A warning lamp sits on the outer side of each mast rail of a driverless stacker. This part holds the lamp off the rail and hides its lead.

- Rail: flat steel face, 150 wide, upright; the part may be welded to it.
- Lamp: base 240 x 30, flat back, upright, with its centre line 14 behind the rail's middle. Two M3 screws, 112 above and below its centre. Its 4 mm lead leaves the middle of the back.
- The lead comes up the rail from below.
- Lamp and part together may stand out 165 from the rail.
- Indoors, painted; load is the lamp's 120 g.
- 120 a year.

The lead needs a covered way from below to the middle of the lamp's back. A length of flat tube gives that with its open end, so the box is sawn from 100 x 25 x 3 mild steel tube and welded to the rail. No folding or lid is needed.

It is 290 long, 25 more than the lamp at each end. Inside there is 19 of depth, plenty for a 4 mm lead to turn. An 8 mm hole in the outer wall lets it through to the lamp.

Two M3 threads, 112 either side of that hole, are tapped straight into the 3 mm wall. That is six turns of thread, enough for 120 g. The holes lie 28 off the tube's middle, and the lamp's base still rests wholly on the flat between the rounded corners. The box stands out only 25.

The part in OpenSCAD (millimetres):

```openscad
// Lamp box. The origin is the tube's middle, which lies 14 ahead of the rail's middle; x points away from the rail, y to the rear, and z runs along the rail.

$fn = 96;

SIDE_LAMP_BOX = [100, 25, 290];
SIDE_LAMP_OFFSET = 28;
SIDE_LAMP_SCREW = 112;
COVER_T = 3;
eps = 0.01;

module rounded_rectangle(w, h, r) {
    offset(r = r)
        square([w - 2 * r, h - 2 * r], center = true);
}

module tube_section(w, h, wall) {
    difference() {
        rounded_rectangle(w, h, 1.5 * wall);
        rounded_rectangle(w - 2 * wall, h - 2 * wall, 0.5 * wall);
    }
}

w = SIDE_LAMP_BOX[0];
h = SIDE_LAMP_BOX[1];
length = SIDE_LAMP_BOX[2];

difference() {
    linear_extrude(length, center = true)
        tube_section(h, w, COVER_T);
    for (hole = [[-SIDE_LAMP_SCREW, 3], [0, 8], [SIDE_LAMP_SCREW, 3]])
        translate([h / 2 + eps, SIDE_LAMP_OFFSET, hole[0]])
            rotate([0, -90, 0])
                cylinder(d = hole[1], h = 5 + eps);
}
```
